- Lies between the foot of a robot arm and the customer's table, and stays there when the arm is exchanged, so that the next arm finds the same place.
- Datum: the arm's vertical axis; x and y run along the sides of the table field, which is 220 mm square.
- Foot: 149 mm across. Four M8 × 30 bolts on a 132 mm circle, at 45° to x, go through into the table's steel frame. Their heads seat 16 mm above the foot's underside, and at least 10 mm of thread must reach the frame.
- The foot has a blind hole and a blind slot for two 8 mm dowels at (0, ±62), 9 mm deep.
- Table: four M5 threads on a 146 mm square. Nothing may stand proud there.
- Load: 150 N m of tipping, taken by the M8 bolts.
- Indoors, wiped down. 6,000 a year.

The M8 bolts pull the foot straight onto the frame, so the plate is only squeezed and can be thin. I take 3 mm S235 sheet: 30 − 16 − 3 leaves 11 mm of bolt in the frame, where 10 are needed. The countersinks for the flat M5 heads are 10.4 mm wide: 9.3 mm is the head's rim, but its cone runs out to 10.4 mm, so in a 9.3 mm countersink a head could stand (10.4 − 9.3) / 2 = 0.55 mm proud. They are 2.45 mm deep, which three millimetres still hold.

The outline is 194 mm square, which leaves 24 mm from each M5 to the edge and stays inside the field. It is laser-cut, with 2 mm corners. The holes are drilled: 9 mm for the bolts, so that they never fight the dowels over position, and 7.8 mm for the dowels, which are pressed in. Before that, these two are reamed to 8 mm H7, since a drill alone cuts too wide to hold a pressed pin. A further 6 mm hole stands at (59, −57). The upper edge gets a 0.5 mm chamfer, since hands and cloths pass over it, and paint keeps off rust.

The model, in CadQuery:

```python
"""Mounting plate."""

import cadquery as cq

PLATE_W, PLATE_R, PLATE_PITCH, PLATE_SINK, PLATE_SPARE, SPARE_D = 194, 2, 146, 10.4, (59, -57), 6
PLATE_T = 3
TABLE_SCREW = (5, 12)
BASE_BOLT = (8, 30)
BASE_CIRCLE = 132
BASE_PIN_R = 62
EDGE_BREAK = 0.5
CLEAR = {2: 2.4, 3: 3.4, 4: 4.5, 5: 5.5, 6: 6.6, 8: 9}


def countersunk(wp, d, head):
    """Clearance hole with a 90 degree seat for a head whose face lies on the workplane."""
    return wp.cskHole(CLEAR[d], head, 90)


# a flat sheet under the foot; its pins keep the robot's place on the table
plate = (
    cq.Workplane("XY")
    .rect(PLATE_W, PLATE_W)
    .extrude(PLATE_T)
    .edges("|Z")
    .fillet(PLATE_R)
    .faces(">Z")
    .edges()
    .chamfer(EDGE_BREAK)
)
plate = countersunk(
    plate.faces(">Z").workplane(origin=(0, 0, PLATE_T)).rarray(PLATE_PITCH, PLATE_PITCH, 2, 2),
    TABLE_SCREW[0],
    PLATE_SINK,
)
plate = (
    plate.faces(">Z")
    .workplane(origin=(0, 0, PLATE_T))
    .polarArray(BASE_CIRCLE / 2, 45, 360, 4)
    .hole(CLEAR[BASE_BOLT[0]])
    .faces(">Z")
    .workplane(origin=(0, 0, PLATE_T))
    .polarArray(BASE_PIN_R, 90, 360, 2)
    .hole(8)  # reamed to H7 for the pressed dowels
    .faces(">Z")
    .workplane(origin=(0, 0, PLATE_T))
    .pushPoints([PLATE_SPARE])
    .hole(SPARE_D)
)

result = plate
```
